- The outer shell of an exoskeleton's right sandal: it stands between the metal footplate and the floor, and hides the plate's edge.
- Datum: floor level under the ankle axis; x forward, y to the left (inward), z up.
- Footplate: 286 x 108 mm, underside at z = 12, from x -68 to 218. Eight M3 screws go down into the tray at x -28 and 34, y ±39, and at x 101 and 163, y ±44.5. Four slots through the plate, 20 mm wide, lie at y ±20: x 62 to 120 and 140 to 198.
- Insole's top at z = 24.
- A bracket's tongue enters from the outer side: x ±22, z 5 to 12, as far as y = 20. Above it the bracket rises at y = -62.
- A rubber tread, 2 mm thick, is glued underneath.
- A sensor lead leaves the outer flank at x -40, z 17.5.
- Load: on one foot in a stride, the wearer's 834 N and the machine's 235 N, 1.07 kN together.
- 60 a year, indoors.

The shape is a shallow, curved boat with ribs, bosses and a side opening. Printing it in PA12 powder needs no tool, which suits 60 a year, and it can be painted.

Weight should go straight down, not into the side walls. Four cross ribs, 2.5 mm thick and 50 to 90 long, rise to the plate's underside; its slots leave them about 560 of their 735 mm² of top edge, so they see about 1.9 MPa under 1.07 kN. With all of it on the heel's rib that is 8.6 MPa, still far below the 45 or so at which printed PA12 yields. Eight 8 mm bosses take heat-set M3 inserts, because screws cut straight into nylon would wear with refitting.

The wall is 3 mm and the floor 2.5. The tray is about 300 x 122 mm and tapers in toward the floor. Its rim is lowest at the toes, about 25.5 mm, which still covers the insole's edge, and rises to 48 beside the ankle.

The tongue's opening has 0.4 mm of play. The lead's 6 mm hole lies in an oval dent in the outer flank.

The model, in build123d:

```python
"""Right sole tray."""

import math
from functools import cache
from build123d import *

def sin(degrees):
    return math.sin(math.radians(degrees))


def cos(degrees):
    return math.cos(math.radians(degrees))


def grid(xs, ys):
    return [(x, y) for x in xs for y in ys]


def about(middle, half):
    return (middle - half, middle + half)


SOLE = [(-75, 0), (-66, 31), (-42, 52), (0, 57), (60, 59), (130, 61), (180, 56), (213, 33), (225, 0)]
SOLE_RIM = [(-80, 31), (-52, 29), (-25, 38), (5, 48), (45, 39), (85, 28), (104, 31), (170, 28), (230, 27)]
SOLE_WALL = 3
TREAD_T = 2
TONGUE_Z = 5
FOOTPLATE_Z = 12
YOKES = {"heel": (48, (-35, 41), [(41, 42, 6), (50, 52, 3), (34, 82, 3), (-2, 64, 14), (-30, 72, 3), (-37, 54, 3), (-26, 36, 8), (-35, 26, 3)]),
         "toe": (53.5, (64, 170), [(170, 26, 3), (160, 40, 3), (122, 47, 5), (64, 30, 3)])}
YOKE_PITCH = 62
YOKE_BARS = {name: grid((end - 7 - YOKE_PITCH / 2,), about(0, out - 9)) for name, (out, (_, end), _) in YOKES.items()}
YOKE_HOLES = {name: [(x, y) for middle, y in bars for x in about(middle, YOKE_PITCH / 2)] for name, bars in YOKE_BARS.items()}
SOLE_HOLES = YOKE_HOLES["heel"] + YOKE_HOLES["toe"]
SOLE_RECESS = ((-39, 19), (-24, 21), 12)  # the oval dent in the outer flank
SOLE_WIRE = (-40, 17.5)
CUT = Mode.SUBTRACT


def rounding(before, corner, after):
    """Start, middle and end of the arc that rounds a corner (x, y, radius)."""
    a, p, b = (Vector(*q[:2]) for q in (before, corner, after))
    if len(corner) < 3 or not corner[2]:
        return [p]
    u, v = (a - p).normalized(), (b - p).normalized()
    half = u.get_angle(v) / 2
    run = corner[2] * cos(half) / sin(half)
    return [p + u * run, p + (u + v).normalized() * (corner[2] / sin(half) - corner[2]), p + v * run]


def outline(*corners):
    """A face through corners (x, y) or (x, y, radius)."""
    arcs = [rounding(corners[k - 1], c, corners[(k + 1) % len(corners)]) for k, c in enumerate(corners)]
    edges = []
    for arc, following in zip(arcs, arcs[1:] + arcs[:1]):
        if len(arc) == 3:
            edges.append(Edge.make_three_point_arc(*arc))
        if (following[0] - arc[-1]).length > 1e-6:
            edges.append(Edge.make_line(arc[-1], following[0]))
    return Face(Wire(edges))


def rect(xs, ys, radius=0):
    return outline((xs[0], ys[0], radius), (xs[1], ys[0], radius), (xs[1], ys[1], radius), (xs[0], ys[1], radius))


def centred(width, height, radius=0, at=(0, 0)):
    return rect(about(at[0], width / 2), about(at[1], height / 2), radius)


def disc(diameter, at=(0, 0)):
    return Face(Wire.make_circle(diameter / 2, Plane((*at, 0))))


def slot(a, b, width):
    along = (Vector(*b) - Vector(*a)).normalized() * (width / 2)
    across = Vector(-along.Y, along.X)
    corners = [Vector(*a) - along - across, Vector(*b) + along - across, Vector(*b) + along + across, Vector(*a) - along + across]
    return outline(*[(p.X, p.Y, width / 2) for p in corners])


def plane_at(axis, value):
    """Sketches across z take (x, y), across y (x, z), across x (y, z)."""
    return {"z": Plane.XY.offset(value), "y": Plane.XZ.offset(-value), "x": Plane.YZ.offset(value)}[axis]


WAY = {"x": Vector(1, 0, 0), "y": Vector(0, 1, 0), "z": Vector(0, 0, 1)}


def prism(sketch, start, end, axis="z"):
    return Solid.extrude(plane_at(axis, start) * sketch, WAY[axis] * (end - start))


def pad(sketches, start, end, axis="z", mode=Mode.ADD):
    """Extrudes one sketch, or several, from start to end along an axis."""
    faces = [plane_at(axis, start) * s for s in (sketches if isinstance(sketches, list) else [sketches])]
    extrude(faces, amount=end - start, dir=WAY[axis], mode=mode)


def pocket(sketches, start, end, axis="z"):
    pad(sketches, start, end, axis, CUT)


def bosses(points, diameter, start, end, axis="z"):
    pad([disc(diameter, p) for p in points], start, end, axis)


def holes(points, diameter, start, end, axis="z"):
    pocket([disc(diameter, p) for p in points], start, end, axis)


def sole_plan(inset):
    middle, half_length, half_width = (SOLE[0][0] + SOLE[-1][0]) / 2, (SOLE[-1][0] - SOLE[0][0]) / 2, max(y for _, y in SOLE)
    points = SOLE + [(x, -y) for x, y in SOLE[-2:0:-1]]
    return Face(Wire([Edge.make_spline([Vector(middle + (x - middle) * (1 - inset / half_length), y * (1 - inset / half_width)) for x, y in points], periodic=True)]))


def sole_body(inset, bottom):
    return Solid.make_loft([(Plane.XY.offset(z) * sole_plan(inset + flare)).outer_wire() for z, flare in ((bottom, 6), (10, 2.8), (22, 0.6), (36, 0), (52, 0))])


@cache
def make_right_sole_tray():
    with BuildPart() as tray:
        add(sole_body(0, TREAD_T))
        add(sole_body(-1.2, TREAD_T) & prism(outline((-44, 5), (-22, 30, 30), (6, 43, 30), (60, 27, 80), (120, 5)), -70, 70, "y"))  # the raised arch on each flank
        add(sole_body(SOLE_WALL, TONGUE_Z - 0.5), mode=CUT)
        rim = [Vector(*p) for p in SOLE_RIM]
        pocket(Face(Wire([Edge.make_spline(rim), *Wire.make_polygon([rim[-1], (rim[-1].X, 70), (rim[0].X, 70), rim[0]], close=False).edges()])), -70, 70, "y")
        pad([centred(2.5, width, 0, (x, 0)) for x, width in ((-50, 50), (65, 84), (130, 90), (182, 70))], TREAD_T + 1, FOOTPLATE_Z)  # ribs
        bosses(SOLE_HOLES, 8, TREAD_T + 1, FOOTPLATE_Z)
        pocket(rect((-22.4, 22.4), (-70, 21)), TONGUE_Z - 0.4, FOOTPLATE_Z + 0.4)
        holes(SOLE_HOLES, 4, FOOTPLATE_Z - 7, FOOTPLATE_Z)  # heat-set inserts
        add(prism(slot(*SOLE_RECESS), -70, -30, "y") - sole_body(SOLE_WALL / 2, TREAD_T), mode=CUT)
        holes([SOLE_WIRE], 6, -70, -40, "y")
    return tray.part


result = make_right_sole_tray()
```
